- Closes the nose, top and tail of a small tracked robot's hull and carries what stands on it. Five a year.
- Datum: x rearward from the drive axis, y from the centre plane, z from the floor.
- Two side plates, outer faces 82 mm apart, are welded under it. A bottom frame at z 11.2 joins its lower edges at x -4 and 162.
- Top at z 60, nose at x -35, tail at x 188. Things 5 mm high must pass under.
- Camera with an M12 shank, 46 mm up, aimed at the floor 99 mm ahead. 5 mm lamps at 14, 23 and 32 mm to either side.
- Gripper boss, 7.3 mm spigot, at x -4. It brings up to 35 N and 2.5 N·m.
- Four 4 mm spigots at x 119.5 and 139.5, y ±23.5.
- Loom plugs pass at (82.5, -25), 14 mm, and (97.5, 22.5), 10 mm.
- Two connector boxes stand on it by tabs. Along x and y these are 1.52 x 8 mm at (108.24, -25) and (115.24, 22.5), and 3.04 x 3 mm at (72.04, -33), (72.04, -17), (89.04, 14.5) and (89.04, 30.5).
- Wet, hosed down.

Every cross seam is a place for water and contamination, so I make chin, front, deck, tail and heel from one blank with four bends. 304 welds well and stands the washing. The sheet is 1.52 mm, bent to an inside radius of 1.6 mm.

The front leans under by 25 degrees, which is the angle from a camera 46 mm up to a point 99 mm ahead, so the camera can sit square to the sheet. Below it the chin slopes back at 40 degrees from vertical and the heel at 52, down to the frame.

All openings are cut by laser in the flat. Spigot holes are 0.1 mm over size, and tab slots 0.2 mm, so parts with spigots or tabs locate themselves without a jig. The camera hole is 12.2 mm and the lamp holes 5.2 mm. The top edges along the sides are rounded to 0.7 mm.

CAD program (CadQuery, mm):

```python
"""Deck. Chin, front face, deck, rear wall and heel, folded from one blank."""

from math import cos, radians, sin, tan
import cadquery as cq

LEFT, RIGHT = -1, 1
SIDES = (LEFT, RIGHT)
SHEET_T = 1.52
SHEET_R = 1.6
PLATE_T = 3.04
HULL_W, DECK_Z, NOSE_X, TAIL_X = 82, 60, -35, 188
FACE_LEAN, KNEE_Z = 25, 31
BLEND = 0.7  # the dressed edges of deck and boxes
CHIN_LEAN, HEEL_LEAN, KEEL_Z = 40, 52, 11.2  # chin and heel keep the keel above both ramps of the tracks
KNEE_X = NOSE_X + (DECK_Z - KNEE_Z) * tan(radians(FACE_LEAN))
CHIN_X = KNEE_X + (KNEE_Z - KEEL_Z) * tan(radians(CHIN_LEAN))
HEEL_X = TAIL_X - (KNEE_Z - KEEL_Z) * tan(radians(HEEL_LEAN))
WALL_Y = HULL_W / 2
TAB_W = 8
TAB_PLAY = 0.2
BOSS_HOLE = 7.4
CAMERA_DROP = 15.5
LED_Y0 = 14
LED_STEP = 9
LEDS = [side * (LED_Y0 + k * LED_STEP) for side in SIDES for k in range(3)]
LED_HOLE = 5.2
NOSE_HOLE = 12.2
JUNCTION_X = 118
STANDOFF_HOLE = 4.1
JUNCTION_SCREWS = [(x, y) for x in (1.5, 21.5) for y in (-23.5, 23.5)]
TETHER_BOX, GRIPPER_BOX = (69, -25, 40, 28, 87 - DECK_Z), (86, 22.5, 30, 23, 24)
BOXES = (TETHER_BOX, GRIPPER_BOX)
LUG_W = 19
LUG_TAB = 3
DECK_HOLES = [(82.5, TETHER_BOX[1], 14), (97.5, GRIPPER_BOX[1], 10)]  # x, y, diameter; each passes its loom's plug endwise
TILT_X = -4


def beside(line, gap):
    """The line that runs `gap` to the left of this one."""
    normals = [cq.Vector(a[1] - b[1], b[0] - a[0]).normalized() for a, b in zip(line, line[1:])]
    pairs = zip(line, normals[:1] + normals, normals + normals[-1:])
    return [(cq.Vector(*p) + (m + n) * (gap / (1 + m.dot(n)))).toTuple()[:2] for p, m, n in pairs]


FACE = cq.Plane(
    origin=(NOSE_X + CAMERA_DROP * sin(radians(FACE_LEAN)), 0, DECK_Z - CAMERA_DROP * cos(radians(FACE_LEAN))),
    xDir=(0, -1, 0),
    normal=(-cos(radians(FACE_LEAN)), 0, -sin(radians(FACE_LEAN))),
)
DECK_LINE = [(CHIN_X, KEEL_Z), (KNEE_X, KNEE_Z), (NOSE_X, DECK_Z), (TAIL_X, DECK_Z), (TAIL_X, KNEE_Z), (HEEL_X, KEEL_Z)]
INNER_LINE = beside(DECK_LINE, -SHEET_T)
DECK_ROUNDS = [(TILT_X, 0, BOSS_HOLE), *DECK_HOLES, *[(JUNCTION_X + x, y, STANDOFF_HOLE) for x, y in JUNCTION_SCREWS]]
DECK_SLOTS = [slot for x, y, length, _, _ in BOXES for slot in (  # x, y, length and width of the tab in each
    (x + length - SHEET_T / 2, y, SHEET_T, TAB_W), *[(x + SHEET_T + PLATE_T / 2, y + side * (LUG_W - LUG_TAB) / 2, PLATE_T, LUG_TAB) for side in SIDES])]


def deck_openings():
    openings = cq.Workplane("XY", origin=(0, 0, DECK_Z))
    for x, y, d in DECK_ROUNDS:
        openings = openings.moveTo(x, y).circle(d / 2)
    for x, y, length, width in DECK_SLOTS:
        openings = openings.moveTo(x, y).rect(length + TAB_PLAY, width + TAB_PLAY)
    return openings.extrude(-SHEET_T)


# the folded sheet, with its bends rounded outside and inside
deck = (
    cq.Workplane("XZ", origin=(0, WALL_Y, 0))
    .polyline(DECK_LINE + INNER_LINE[::-1])
    .close()
    .extrude(HULL_W)
)
for line, radius in ((DECK_LINE, SHEET_R + SHEET_T), (INNER_LINE, SHEET_R)):
    for x, z in line[1:-1]:
        deck = deck.edges(cq.selectors.NearestToPointSelector((x, 0, z))).fillet(radius)
deck = deck.edges("|X and >Z").fillet(BLEND)

# camera and lamps in the front face
nose_openings = (
    cq.Workplane(FACE)
    .circle(NOSE_HOLE / 2)
    .pushPoints([(y, 0) for y in LEDS])
    .circle(LED_HOLE / 2)
    .extrude(-SHEET_T)
)

result = deck.cut(nose_openings).cut(deck_openings())
```
